Where a robot's body has no sensor or socket, its frame windows need a plain cover. Technicians take covers off in classrooms to reach the wiring, and students knock against them.

Datum is the middle of the window, which is 72 mm wide and 116 mm high. One of a robot's ten windows also has a notch in the middle of its lower edge, 34 mm wide and 8 mm deep, which the cover must close too. The frame's face is flat round it, about 85 mm wide, and then bends away by 30 degrees. Four M4 nuts sit flush in that face at (±24, ±66), with room for a 6 mm screw. Floor plates stand out at 75.5 mm above and below the datum, and the cover must come straight off between them.

It carries no load of its own. The rooms are dry. Each robot has ten, so 500 are needed a year.

A cover that only closes a window can stay flat. At 500 a year, laser-cutting from 2 mm 5052 aluminium needs no tool, and all ten in a robot are interchangeable.

It measures 79 x 147 mm. That overlaps the window by 3.5 mm at each side and 15.5 mm at top and bottom, where the screws are. Below the one notch, 7.5 mm of overlap is left. It leaves 2 mm to each floor plate, so the cover lifts straight off, and it ends before the frame bends away.

The corners have a 10 mm radius, since hands and clothes brush past them. Tumbling takes the sharpness off the cut edges before the powder coat. The four holes are 4.5 mm, which lets M4 screws find nuts in a folded frame that is not exact.

CAD program (CadQuery, mm):

```python
"""Blank panel."""

import cadquery as cq

CLEAR = {2.5: 2.9, 3: 3.4, 4: 4.5, 5: 5.5, 8: 8.3, 12: 12.3, 22: 22.3}
PANEL_W, PANEL_H, PANEL_T, PANEL_R = 79, 147, 2, 10
PANEL_SCREWS = [(u, v) for u in (-24, 24) for v in (-66, 66)]

panel = (
    cq.Workplane("XY")
    .rect(PANEL_W, PANEL_H)
    .extrude(PANEL_T)
    .edges("|Z")
    .fillet(PANEL_R)
    .cut(
        cq.Workplane("XY")
        .pushPoints(PANEL_SCREWS)
        .circle(CLEAR[4] / 2)
        .extrude(PANEL_T)
    )
)

result = panel
```
